The hardest-worked small gear in our robot servo is this one: it drives the output gear. It runs in grease on a fixed, hardened 2.0 mm pin at 150 rpm.

The datum is the underside of the 36-tooth wheel fixed on it, whose 4.30 mm bore is 1.6 mm deep. The output gear lies 0.4 to 4.8 mm below, 11.0 mm away: 33 teeth, module 0.5, 25 degrees, shift -0.25. The ratio is 3:1. Another gear on the same pin ends 4.9 mm below the datum, and a fixed boss starts 1.7 mm above it; leave 0.1 mm to each. A turning part comes within 4.1 mm of the axis.

At stall the output teeth push with 160 N and the wheel's with 68 N, in much the same direction, and 0.49 N m comes through the wheel. Yearly need: 50,000.

With 160 N on 11 teeth, this pinion is steel: 42CrMo4, turned, reamed and hobbed. Module 0.5 at 25 degrees, shifted out by 0.25, gives thick roots. The teeth are 6.75 mm across the tips, which leaves 0.7 mm to the nearest turning part, and 4.8 mm long, so they cover the whole output gear.

The bore runs through the full 6.4 mm and is 2.03 mm across, 0.03 over the pin. The two tooth loads press on it with about 228 / (2 x 6.4) = 18 MPa, low enough at 150 rpm in grease to do without a bush.

The shank is 4.34 mm thick and 1.6 mm long, 0.04 tight in the wheel. Its wall of 1.15 mm is stiff enough to keep the bore open. The tooth roots stand at 4.5 mm, just outside the shank, so the hob spares the press seat and the wheel gets a shoulder.

The model, in CadQuery:

```python
"""Third pinion, drawn upside down: the shank's free end is on z = 0, the wheel's underside at z = 1.6, and the teeth rise from there."""

import math
import cadquery as cq

PINION_BACKLASH = 0.02


class Teeth:
    def __init__(self, module, count, shift, angle=20, topped=0.0, backlash=PINION_BACKLASH):  # pressure angle; turned off the tips
        self.module, self.count, self.shift = module, count, shift
        self.angle, self.topped, self.backlash = angle, topped, backlash


PINION_3 = Teeth(0.5, 11, 0.25, 25)
EDGE = 0.1
PRESS = 0.04
WHEEL_3_FACE = 2.2
PINION_3_FACE = 4.8
WHEEL_3_BORE = 4.3
DISH_DEPTH = 0.6
MID_PIN_D = 2.0
PIN_PLAY = 0.03
PINION_3_SHANK = WHEEL_3_FACE - DISH_DEPTH


def turned(profile):
    """Half a section, from (radius, z) points, revolved about z."""
    return cq.Workplane("XZ").polyline(profile).close().revolve(360, (0, 0, 0), (0, 1, 0))


def tip_radius(teeth):
    return teeth.module * (teeth.count / 2 + 1 + teeth.shift) - teeth.topped


def tooth_gap(teeth, z, face):
    """One involute gap of a gear, from height z up, centred on +x."""
    pressure = math.radians(teeth.angle)
    pitch = teeth.module * teeth.count / 2
    base, root = pitch * math.cos(pressure), pitch - teeth.module * (1.25 - teeth.shift)
    start, end = max(base, root), tip_radius(teeth) + 0.1 * teeth.module
    thickness = teeth.module * (math.pi / 2 + 2 * teeth.shift * math.tan(pressure)) - teeth.backlash

    def flank(radius, side):
        roll = math.acos(min(base / radius, 1))
        angle = math.pi / teeth.count - thickness / (2 * pitch) - (math.tan(pressure) - pressure) + (math.tan(roll) - roll)
        return radius * math.cos(angle), side * radius * math.sin(angle)

    radii = [start + (end - start) * k / 4 for k in range(5)]
    gap = cq.Workplane("XY", origin=(0, 0, z)).moveTo(*flank(root, -1))
    if root < base:
        gap = gap.lineTo(*flank(base, -1))
    gap = (
        gap.spline([flank(r, -1) for r in radii[1:]], includeCurrent=True)
        .lineTo(end + teeth.module, 0)
        .lineTo(*flank(end, 1))
        .spline([flank(r, 1) for r in reversed(radii[:-1])], includeCurrent=True)
    )
    if root < base:
        gap = gap.lineTo(*flank(root, 1))
    return gap.close().extrude(face)


teeth = PINION_3
face = PINION_3_FACE
shank_d = WHEEL_3_BORE + PRESS
shank_l = PINION_3_SHANK
pin_d = MID_PIN_D

hole, shank, tip, top = (pin_d + PIN_PLAY) / 2, shank_d / 2, tip_radius(teeth), shank_l + face
pinion = turned([(hole, 0), (shank - EDGE, 0), (shank, EDGE), (shank, shank_l), (tip, shank_l), (tip, top - EDGE),
                 (tip - EDGE, top), (hole + EDGE, top), (hole, top - EDGE)])

# a tooth on +x
gap = tooth_gap(teeth, shank_l, face)
for k in range(teeth.count):
    pinion = pinion.cut(gap.rotate((0, 0, 0), (0, 0, 1), 360 * (k + 0.5) / teeth.count))

result = pinion
```
